Position sensors on the left side of a small slide need shielding from fingers, dropped screws and room light. Datum: middle of the slide's underside, x along the travel with the motor toward −x, z up.

- Fixing: a carrier with its outer face at y = −28.7 and M2 threads at x = ±6.5, z = 4.6.
- To be covered: a board from x = −29 to 20 and y = −20.3 to −28.5, with sensors up to z = 13.7. Its leads leave at the motor end.
- The slide's side face is at y = −20.
- A moving flag passes the sensors; its outermost face is at y = −24.65, its top at z = 19.6.
- The mounting surface is at z = 0, and other parts pass over at z = 20.2.
- It must come off without disturbing the sensors.
- 300 a year.

The shape follows from what must stay open: the side toward the slide, where the flag moves, and the motor end for the leads. That leaves a channel section, 49 mm long like the board, open at the far end and, around a tab, at the motor end.

It is laser-cut from 0.8 mm stainless sheet and folded three times, which needs no paint and no special tool. The wall lies flat on the carrier, 0.2 mm outside the board. The floor runs in to y = −20.4 and stays 0.2 mm above the mounting surface.

At the top, a short lip ends at y = −25.6, leaving 0.95 mm to the moving flag. Its upper face is at z = 19.4, 0.8 mm under anything that passes over.

Two plain 2.2 mm holes in the wall take the screws from outside, so the cover lifts straight off sideways.

Half of the covers go on a slide that stands upright, motor on top, and there a fully open motor end would let a screw fall onto the sensors. The third fold is a tab across that end, with its edge at y = −20.4. It starts at z = 13.5, 0.8 mm above the leads' socket, and leaves the wall up to z = 17.5, 1.1 mm under the lip. Beside the lip it rises to z = 19.4, because a screw could otherwise still slip in under the flag. Its inner face is at x = −30: the bend then starts 0.2 mm beyond the wall's end and needs no relief cuts, and the flag stays 4 mm away at the end of its travel.

The cover doesn't keep every dropped screw off the board. Below the board the motor end stays open for a wire to the carrier. On a level slide the flag, 39 mm long, leaves up to 16 mm of the board bare beside the lip at the end of its 6.5 mm travel, and no lip can close a strip that the flag sweeps. In both places a screw could short the board's joints. The board's designer is therefore asked for a coat of insulating lacquer, 0.03 to 0.1 mm thick, on all joints of both faces, with the sensors' gaps and the socket's contacts masked.

The model, in CadQuery:

```python
"""Sensor cover left."""

import cadquery as cq

CLEAR = {1.6: 1.8, 2: 2.2, 2.5: 2.9, 3: 3.5}
SHEET = 0.8
SIZE = 40
HALF = SIZE / 2
COVER_GAP = 0.2
SENSOR_REAR_X = -29
GUARD_Y, GUARD_TOP_Z, GUARD_LOW_Z, GUARD_LIP_Y = 29.5, 19.4, 0.2, 25.6
GUARD_SCREW_X, GUARD_SCREW_Z = 6.5, 4.6
TAB_X = SENSOR_REAR_X - SHEET - COVER_GAP  # inner face; the bend starts just beyond the wall's end
TAB_LOW_Z, TAB_FOLD_Z = 13.5, 17.5  # above the leads' socket, below the lip's bend
BOTH = (-1, 1)

INNER_Y = -HALF - 2 * COVER_GAP
BEND_X, BEND_Y = TAB_X + SHEET, 2 * SHEET - GUARD_Y  # where the bends meet the flats

# Folded sheet with square bends of inside radius SHEET
cover = (
    cq.Workplane("YZ", origin=(SENSOR_REAR_X, 0, 0))
    .moveTo(INNER_Y, GUARD_LOW_Z)
    .lineTo(BEND_Y, GUARD_LOW_Z)
    .tangentArcPoint((-GUARD_Y, GUARD_LOW_Z + 2 * SHEET), relative=False)
    .lineTo(-GUARD_Y, GUARD_TOP_Z - 2 * SHEET)
    .tangentArcPoint((BEND_Y, GUARD_TOP_Z), relative=False)
    .lineTo(-GUARD_LIP_Y, GUARD_TOP_Z)
    .lineTo(-GUARD_LIP_Y, GUARD_TOP_Z - SHEET)
    .lineTo(BEND_Y, GUARD_TOP_Z - SHEET)
    .tangentArcPoint((SHEET - GUARD_Y, GUARD_TOP_Z - 2 * SHEET), relative=False)
    .lineTo(SHEET - GUARD_Y, GUARD_LOW_Z + 2 * SHEET)
    .tangentArcPoint((BEND_Y, GUARD_LOW_Z + SHEET), relative=False)
    .lineTo(INNER_Y, GUARD_LOW_Z + SHEET)
    .close()
    .extrude(HALF - SENSOR_REAR_X)
    .faces("<Y").workplane(origin=(0, -GUARD_Y, GUARD_SCREW_Z))
    .pushPoints([(i * GUARD_SCREW_X, 0) for i in BOTH])
    .hole(CLEAR[2], SHEET)
)

# Tab across the motor end, which faces up on the upright slide
tab = (
    cq.Workplane("XY", origin=(0, 0, TAB_LOW_Z))
    .moveTo(SENSOR_REAR_X, -GUARD_Y)
    .lineTo(BEND_X, -GUARD_Y)
    .tangentArcPoint((TAB_X - SHEET, BEND_Y), relative=False)
    .lineTo(TAB_X - SHEET, INNER_Y)
    .lineTo(TAB_X, INNER_Y)
    .lineTo(TAB_X, BEND_Y)
    .tangentArcPoint((BEND_X, SHEET - GUARD_Y), relative=False)
    .lineTo(SENSOR_REAR_X, SHEET - GUARD_Y)
    .close()
    .extrude(TAB_FOLD_Z - TAB_LOW_Z)
)
# rises beside the lip
riser = cq.Workplane("XY", origin=(TAB_X - SHEET, -GUARD_LIP_Y, TAB_LOW_Z)).box(
    SHEET, GUARD_LIP_Y + INNER_Y, GUARD_TOP_Z - TAB_LOW_Z, centered=False
)

result = cover.union(tab.union(riser))
```
